- Upper half of the dry housing for motor, battery and board in an underwater cleaner. IP68 at 1.5 m (15 kPa).
- Datum: motor axis, and the sealing face of the lid below (z = 0). The nose is toward −y.
- Lid: a flat flange with six screws at x ±31.5, y −108, −48 and 14.
- Motor: face at z 2, centring boss 10 mm, 3 mm shaft upward through an 8 × 4 lip seal. Its plate's screws are at (±13, ±12.5), z 3.5.
- Board: top face at z −3.2, screws at (−16, −97) and (±17, −74).
- Four 4 mm metal studs through the roof at (±10, −110) and (±10, −55).
- Lamp lens, 6.8 mm, at (14.5, −89).
- Hangs from bosses at (±43, −92, 3.4) and (±43, 0, 14).
- 100,000 a year.

Sealing decides this part. One ABS moulding gives roof, seal seats and mounts without joints. It is parted at the lid's face, and the cavity forms the stud and shaft seats from above, so no parting line crosses a seal.

The lid's groove is 1.5 deep and 2.6 wide for a 2 mm cord, a squeeze of 25%. Each stud has a 6.4 bore for a 4 × 1.5 O-ring: 1.5 − 1.2 = 0.3, or 20%. A 20° lead-in with rounded edges lets the ring enter uncut. Water pushes the shaft seal on to the floor of its bore.

At 15 kPa the roof, about 47 × 141 inside, carries some 98 N. It is 2.4 thick, with a cross rib 5 deep.

Two jaws with a 10.04 bore centre the motor's boss under the seal, so the shaft runs true in the lip. All screw holes for plate, board and lid are blind, and the hanging screws pass outside the seal.

CAD program (CadQuery, mm):

```python
"""Pod. Here z = 0 is the floor that the cleaner stands on: the lid's sealing face, the brief's z = 0, lies at z = 64."""

import math
import cadquery as cq

POD_WALL = 2.4
SCREW_D = 2.9
PILOT_D = 2.45
PILOT_L = 8.2
CLEAR_D = 3.2
BOSS_D = 6
HEAD_ROOM_D = 6.4
POD_X, POD_Y, POD_R, POD_Z, ROOF_Z = 23.6, (-117, 24), 14, 64, 78  # inside of its mouth, its rim, its top
POD_FLANGE_X, POD_FLANGE_Y, POD_FLANGE_T = 35, (-124, 31), 3.4
LID_SCREWS, POD_EAR, POD_TURRET, POD_RIB_Y = [(31.5, -108), (31.5, -48), (31.5, 14)], (43, -92), (43, 0), -36
SEAL_OUT = 2.6
GROOVE_W = 2.6
GROOVE_H = 1.5
CONTACT_AT = (10, -110)
SENSOR_AT = (10, -55)
STUD_D = 4
STUD_PAD_Z = 73
RING_SEAT_D = 6.4
RING_SEAT_H = 2.6
RING_LEAD_ANGLE, RING_LEAD_H, RING_LEAD_R = 20, 1, 0.2  # lead-in of the gland to ISO 3601-2, both edges rounded; the stud's cone has the same angle
LENS_AT, LENS_D = (14.5, -89), 6.8
BOARD_Z = 59.2
BOARD_T = 1.6
BOARD_SCREWS = [(-16, -97), (17, -74), (-17, -74)]
MOTOR_Z = 66
MOTOR_BOSS_D = 10
SHAFT_D = 3
SEAT_D, SEAT_W, SEAT_STEP_Z = 13, 7.6, 69.9  # the pod's seat: two jaws reach through the plate and centre the motor's boss under the seal
PLATE_T = 1.5
PLATE_SCREWS = (26, 25)
SHAFT_SEAL_D, SHAFT_SEAL_H = 8, 4


def slope(degrees):
    return math.tan(math.radians(degrees))


def pair(*places):
    """Each place and its mirror image across the middle."""
    return [(side * x, *rest) for x, *rest in places for side in (1, -1)]


def at(places, body):
    """A copy of the body at each place."""
    return cq.Workplane("XY").pushPoints(places).eachpoint(lambda loc: body.val().moved(loc))


def drafted(outline, z0, z1, grow=0.0, draft=1.0):
    """A solid of that outline, grown by so much at z0 and narrowing toward z1."""
    ends = ((z0, grow), (z1, grow - abs(z1 - z0) * slope(draft)))
    sections = [outline(g).moved(cq.Location(cq.Vector(0, 0, z))) for z, g in ends]
    return cq.Workplane("XY").placeSketch(*sections).loft(ruled=True)


def oblong(x0, x1, y0, y1, r=0.0):
    """A rectangular outline that can be grown."""
    def outline(grow):
        sketch = cq.Sketch().rect(x1 - x0 + 2 * grow, y1 - y0 + 2 * grow)
        if r:
            sketch = sketch.vertices().fillet(r + grow).reset()
        return sketch.moved(cq.Location(cq.Vector((x0 + x1) / 2, (y0 + y1) / 2, 0)))
    return outline


def pad(x0, x1, y0, y1, z0, z1, r=0.0, draft=1.0):
    """A drafted block or pocket, at full size at z0."""
    return drafted(oblong(x0, x1, y0, y1, r), z0, z1, 0, draft)


def boss(d, z0, z1, draft=0.7):
    """A drafted round boss or hole, d across at z0."""
    base, way, height = cq.Vector(0, 0, z0), cq.Vector(0, 0, z1 - z0), abs(z1 - z0)
    if draft:
        body = cq.Solid.makeCone(d / 2, d / 2 - height * slope(draft), height, base, way)
    else:
        body = cq.Solid.makeCylinder(d / 2, height, base, way)
    return cq.Workplane(obj=body)


def pilot(z, way, depth=PILOT_L):
    """The cored hole for a thread-forming screw, with its lead-in."""
    return boss(PILOT_D, z, z + way * depth, 0.6).union(boss(SCREW_D + 0.1, z, z + way * 0.4, 45))


def pod_room(grow):
    return oblong(-POD_X, POD_X, *POD_Y, POD_R)(grow)


def pod_flange(grow):
    return oblong(-POD_FLANGE_X, POD_FLANGE_X, *POD_FLANGE_Y, 11)(grow)


def ring_seat():
    """The gland of a stud's O-ring with its lead-in, as a full body; z = 0 is its mouth."""
    bore = RING_SEAT_D / 2
    mouth = bore + RING_LEAD_H * slope(RING_LEAD_ANGLE)
    section = (
        cq.Sketch()
        .polygon([(0, -RING_SEAT_H), (bore, -RING_SEAT_H), (bore, -RING_LEAD_H), (mouth, 0), (mouth + 1, 0), (mouth + 1, 1), (0, 1), (0, -RING_SEAT_H)])
        .vertices(cq.selectors.BoxSelector((bore - 0.1, -RING_LEAD_H - 0.1, -1), (mouth + 0.1, 0.1, 1)))
        .fillet(RING_LEAD_R)
        .reset()
    )
    return cq.Workplane("XZ").placeSketch(section).revolve(360, (0, 0, 0), (0, 1, 0))


ceiling, deck = ROOF_Z - POD_WALL, POD_Z + POD_FLANGE_T

screw_room = pad(SEAT_W / 2, SEAT_D, -SEAT_D, SEAT_D, MOTOR_Z, SEAT_STEP_Z)  # room for the motor's screws
seat = (
    boss(SEAT_D, ceiling, MOTOR_Z + 0.2)
    .cut(screw_room)
    .cut(screw_room.rotate((0, 0, 0), (0, 0, 1), 180))
    .cut(boss(MOTOR_BOSS_D + 0.04, MOTOR_Z, MOTOR_Z + 2.3, 0))
    .cut(boss(MOTOR_BOSS_D + 0.6, MOTOR_Z + 0.2, MOTOR_Z + 0.5, 45))
    .cut(boss(SHAFT_SEAL_D + 0.6, MOTOR_Z, ROOF_Z - SHAFT_SEAL_H - 2, 1))
)

pod = drafted(pod_room, POD_Z, ROOF_Z, POD_WALL, 1.5).edges(">Z").fillet(2)
pod = pod.union(drafted(pod_flange, POD_Z, deck))
for x, y in pair(POD_EAR, POD_TURRET):
    pod = pod.union(pad(*sorted((x * 0.7, x + math.copysign(6, x))), y - 6, y + 6, POD_Z, deck, 5.5))
pod = (
    pod.union(at(pair(POD_TURRET), boss(HEAD_ROOM_D + 4.4, deck - 1, ROOF_Z, 1)))
    .cut(at(pair(POD_TURRET), boss(HEAD_ROOM_D + 0.4, POD_Z, ceiling, 1)))
    .cut(at(pair(POD_EAR, POD_TURRET), boss(CLEAR_D, POD_Z, ROOF_Z, 0)))
    .union(at(pair(*LID_SCREWS), boss(BOSS_D + 0.2, deck - 1, POD_Z + PILOT_L + 1.6)))
    .cut(at(pair(*LID_SCREWS), pilot(POD_Z, 1)))
    .cut(drafted(pod_room, POD_Z, ceiling, 0, 1.5))
)

# groove of the lid seal
rim = cq.Workplane("XY", origin=(0, 0, POD_Z))
groove = (
    rim.placeSketch(pod_room(SEAL_OUT + GROOVE_W / 2)).extrude(GROOVE_H)
    .cut(rim.placeSketch(pod_room(SEAL_OUT - GROOVE_W / 2)).extrude(GROOVE_H))
)
pod = (
    pod.cut(groove)
    .union(pad(-POD_X - 1, POD_X + 1, POD_RIB_Y - 0.75, POD_RIB_Y + 0.75, ceiling, ceiling - 5))
    .union(seat)  # the water presses the shaft seal on to the floor of its bore
    .cut(boss(SHAFT_SEAL_D, ROOF_Z, ROOF_Z - SHAFT_SEAL_H - 0.4, 0))
    .cut(boss(SHAFT_SEAL_D + 0.8, ROOF_Z, ROOF_Z - 0.4, 45))
    .cut(boss(SHAFT_D + 1.2, MOTOR_Z, ROOF_Z, 0))
)

plate_x, plate_y = PLATE_SCREWS[0] / 2, PLATE_SCREWS[1] / 2
plate_screws = pair((plate_x, plate_y), (plate_x, -plate_y))
studs = pair(CONTACT_AT, SENSOR_AT)
pod = (
    pod.union(at(plate_screws, boss(BOSS_D, ceiling, MOTOR_Z + PLATE_T)))
    .cut(at(plate_screws, pilot(MOTOR_Z + PLATE_T, 1, PILOT_L + 0.5)))
    .union(at(BOARD_SCREWS, boss(BOSS_D, ceiling, BOARD_Z + BOARD_T)))
    .cut(at(BOARD_SCREWS, pilot(BOARD_Z + BOARD_T, 1, ceiling - BOARD_Z - BOARD_T)))
    .union(at(studs, boss(RING_SEAT_D + 3.2, ceiling, STUD_PAD_Z)))
    .cut(at(studs, ring_seat().translate((0, 0, ROOF_Z))))
    .cut(at(studs, boss(STUD_D + 0.2, ROOF_Z, STUD_PAD_Z, 0)))
    .union(at([LENS_AT], boss(LENS_D + 3.6, ceiling, ceiling - 1.5)))
    .cut(at([LENS_AT], boss(LENS_D + 0.1, ROOF_Z, ceiling - 1.5, 0)))
)

result = pod
```
